This base carries a pick-and-place head on a column and closes its hood from below; 48 a year. From the column's axis, with "out" along the head: the column (60 mm outside, 36 mm bore) has six M6, evenly spaced from 30 degrees, and two 6 mm dowels, left and right, on a 48 mm circle, and seven leads rise through it in a 34 mm rubber insert; a 12 mm upright plate stands 54 mm to the left, with M6 at 15, 45, 140, 240 and 335 mm out and dowels at 90 and 290 mm; a 28 mm tool hub passes through 28 mm to the right, travelling from 180 to 330 mm out, plus 10 mm beyond and 20 mm behind. The hood measures 129 x 422 mm inside, from 48.5 mm behind the axis, and is held by M4 at both ends, 46 mm each side; 11 kg travel with the hub, pushed by 200 N about 100 mm up.

The slide at full reach gives 11 x 9.81 x 0.33 = 36 N m and its thrust another 20 N m. A plate 126 mm wide and 15 mm thick bends with 12 MPa beside the column, so aluminium 6061 is ample. The thickness also gives the end faces room for the hood's M4 threads.

The outline is 126 x 419 mm, 1.5 mm inside the hood all round, which a foam band can seal. The slot is 31 mm wide, 1.5 mm clear of the hub on each side, and runs from 144.5 to 355.5 mm out; 16.5 mm of metal close its far end.

The plate is laser cut oversize, then its faces and edge are milled and the holes drilled and reamed. The two dowel holes for the upright plate are held to a position of 0.03 mm, because both dowels must enter that plate together. Two round holes in the plate wouldn't make that sure: with them held alike, the two spacings can differ by 0.06 mm, and the dowels have 0.02 mm of play. So the upright plate's designer is asked to make its hole at 290 mm a slot along the plate, 6.02 mm wide and 6.2 mm long; this floor's own two holes stay round, as the dowels are pressed into them. The column's two dowels have the same small play in this floor, so the left hole for them is milled as such a slot too, pointing at the right one. Screw heads are sunk on both faces. One M4 takes the earth lead, on a seat masked from the anodising.

The model, in build123d:

```python
"""Transfer floor."""

import math
from itertools import groupby
from typing import NamedTuple
from build123d import *

DECK_Z = 780
TRACK_LEG_H = 98
TRACK_SHIM = 2
TRACK_T = 20
CABLE_BORE = 36
TRACK_Z = DECK_Z + TRACK_LEG_H + TRACK_SHIM + TRACK_T
NEST_U = 265
BOX_W = 132
FLOOR_T = 15
HOOD_T = 1.5
HOOD_R = 12
HOOD_SCREW_X = 46
HOOD_PLAY = 1.5
TRANSFER_V = (-50, 375)
TRANSFER_Z = 1185
DOWEL, DOWEL_PLAY = (6, 20), 0.02  # ISO 2338, half in each of the pieces that it locates: pressed into one, with this play in the other
INSERT_D = 34
FLOOR_EARTH = (52, 0)
PLATE_X = -42
GUIDE_H = 24
REACH, TRANSFER_TOOL_X = (-85, 65), 28  # from over the nest: in to park, out to a place beside the track
REACH_PLATE_T = 10
BACK_T = 12
BACK_SCREW_V, BACK_DOWEL_V = (15, 45, 140, 240, 335), (90, 290)
REACH_STROKE = REACH[1] - REACH[0]
BACK_X = TRANSFER_TOOL_X + PLATE_X - REACH_PLATE_T - GUIDE_H
FLOOR_SLOT, SLOT_BEHIND, SLOT_AHEAD = 31, 20, 10  # width; room for the gripper's tubes; room for the buffer's stroke
DOWEL_FIT = 0.03
UP = (0, 0, 1)
DOWN = (0, 0, -1)
PY = (0, 1, 0)
NY = (0, -1, 0)
PITCH = {3: 0.5, 4: 0.7, 5: 0.8, 6: 1, 8: 1.25, 10: 1.5, 12: 1.75, 18: 1, 20: 2.5}
TAP_DRILL = {3: 2.5, 4: 3.3, 5: 4.2, 6: 5, 8: 6.8, 10: 8.5, 12: 10.2, 18: 17, 20: 17.5}
CLEARANCE = {3: 3.4, 4: 4.5, 5: 5.5, 6: 6.6, 8: 9, 10: 11}


class Drilled(NamedTuple):
    """A hole from the point `at` into the piece. kind: plain, tap, sunk (for ISO 10642) or ream."""

    at: tuple
    along: tuple
    kind: str
    size: float
    depth: float
    blind: bool

    @property
    def d(self):
        return {"tap": TAP_DRILL, "sunk": CLEARANCE}[self.kind][self.size] if self.kind in ("tap", "sunk") else self.size

    @property
    def full_depth(self):
        return self.depth + (3 * PITCH[self.size] if self.blind and self.kind == "tap" else 0)


def holes(kind, size, points, along, depth, blind=False):
    return [Drilled(tuple(p), along, kind, size, depth, blind) for p in points]


def dowel_holes(points, along, through=0, pressed=False):
    """Reamed for half a dowel, or through a piece that thick."""
    return holes("ream", DOWEL[0] + (-DOWEL_FIT if pressed else DOWEL_PLAY), points, along, through or DOWEL[1] / 2 + 2, not through)


def at_z(points, z):
    return [(x, y, z) for x, y in points]


def polar(r, degrees):
    return r * math.cos(math.radians(degrees)), r * math.sin(math.radians(degrees))


def spun(*profile):
    """The solid that a profile of (radius, z) makes about Z."""
    return Solid.revolve(Face(Wire.make_polygon([(r, 0, z) for r, z in profile])), 360, Axis.Z)


def drill(*patterns):
    """Cuts the holes into the piece being built. Threads stand at their major diameter."""
    for _, same in groupby([h for pattern in patterns for h in pattern], key=lambda h: h[1:]):
        same = list(same)
        h = same[0]
        r, end = h.d / 2, -h.full_depth
        mouths = {"tap": [(h.size / 2, 0), (h.size / 2, -h.depth), (r, -h.depth)], "sunk": [(1.12 * h.size, 0), (r, r - 1.12 * h.size)]}
        mouth = mouths.get(h.kind, [(r, 0)])
        floor = [(r, end), (0, end - 0.3 * h.d)] if h.blind else [(0, end)] if h.kind == "tap" else [(r, end), (0, end)]
        tool = spun((0, 0), *(mouth[:2] if h.kind == "tap" and not h.blind else mouth), *floor)
        with Locations(*[Plane(k.at, z_dir=-Vector(k.along)).location for k in same]):
            add(tool, mode=Mode.SUBTRACT)


class Column(NamedTuple):
    """A tube that carries a module: outside, bore, top; thread and angles of its screws, which stand with two dowels in the middle of its wall."""

    d: float
    bore: float
    top: float
    m: int
    angles: tuple

    @property
    def screws(self):
        return [polar((self.d + self.bore) / 4, a) for a in self.angles]

    @property
    def dowels(self):
        return [(s * (self.d + self.bore) / 4, 0) for s in (-1, 1)]

    @property
    def holes(self):
        z = self.top - TRACK_Z
        return holes("tap", self.m, at_z(self.screws, z), DOWN, 2 * self.m + 2, True) + dowel_holes(at_z(self.dowels, z), DOWN, pressed=True)


SHORT_COLUMN = Column(60, CABLE_BORE, TRANSFER_Z, 6, (30, 90, 150, 210, 270, 330))
COLUMN_SLOT = (6.2, DOWEL[0] + DOWEL_PLAY)  # takes the column's left dowel and points at the right one, so that both enter: length, width
FLOOR_INSET = HOOD_T + HOOD_PLAY


def box_outline(v0, v1, open_end, inset=0.0, mode=Mode.ADD):
    """The plan of a box, rounded except at an open end."""
    a, b = v0 + (-50 if open_end < 0 else inset), v1 - (-50 if open_end > 0 else inset)
    with Locations((0, (a + b) / 2)):
        RectangleRounded(BOX_W - 2 * inset, b - a, HOOD_R + HOOD_T - inset, mode=mode)
    with Locations((0, (v0 + v1) / 2)):
        Rectangle(2 * BOX_W, v1 - v0, mode=Mode.INTERSECT)


def floor_holes(v0, v1, plate_screws, plate_dowels, stand):
    edges = [h for v, way in ((v0 + FLOOR_INSET, PY), (v1 - FLOOR_INSET, NY))
             for h in holes("tap", 4, [(s * HOOD_SCREW_X, v, FLOOR_T / 2) for s in (-1, 1)], way, 10, True)]
    return (edges + holes("tap", 4, [(*FLOOR_EARTH, FLOOR_T)], DOWN, 9, True) + holes("sunk", 6, at_z(plate_screws, 0), UP, FLOOR_T)
            + dowel_holes(at_z(plate_dowels, 0), UP, FLOOR_T, pressed=True) + dowel_holes(at_z(stand.dowels[1:], 0), UP, FLOOR_T))


TRANSFER_FLOOR_SCREWS, TRANSFER_FLOOR_DOWELS = ([(BACK_X - BACK_T / 2, v) for v in vs] for vs in (BACK_SCREW_V, BACK_DOWEL_V))
TRANSFER_FLOOR_HOLES = (floor_holes(*TRANSFER_V, TRANSFER_FLOOR_SCREWS, TRANSFER_FLOOR_DOWELS, SHORT_COLUMN)
                        + holes("sunk", SHORT_COLUMN.m, at_z(SHORT_COLUMN.screws, FLOOR_T), DOWN, FLOOR_T))


def floor_slot(mode=Mode.SUBTRACT):
    with Locations((TRANSFER_TOOL_X, NEST_U + (sum(REACH) + SLOT_AHEAD - SLOT_BEHIND) / 2)):
        SlotCenterToCenter(REACH_STROKE + SLOT_AHEAD + SLOT_BEHIND, FLOOR_SLOT, rotation=90, mode=mode)


with BuildPart() as part:
    with BuildSketch():
        box_outline(*TRANSFER_V, 0, FLOOR_INSET)
        Circle(INSERT_D / 2, mode=Mode.SUBTRACT)
        floor_slot()
        with Locations(SHORT_COLUMN.dowels[0]):
            SlotOverall(*COLUMN_SLOT, mode=Mode.SUBTRACT)
    extrude(amount=FLOOR_T)
    drill(TRANSFER_FLOOR_HOLES)

result = part.part
```
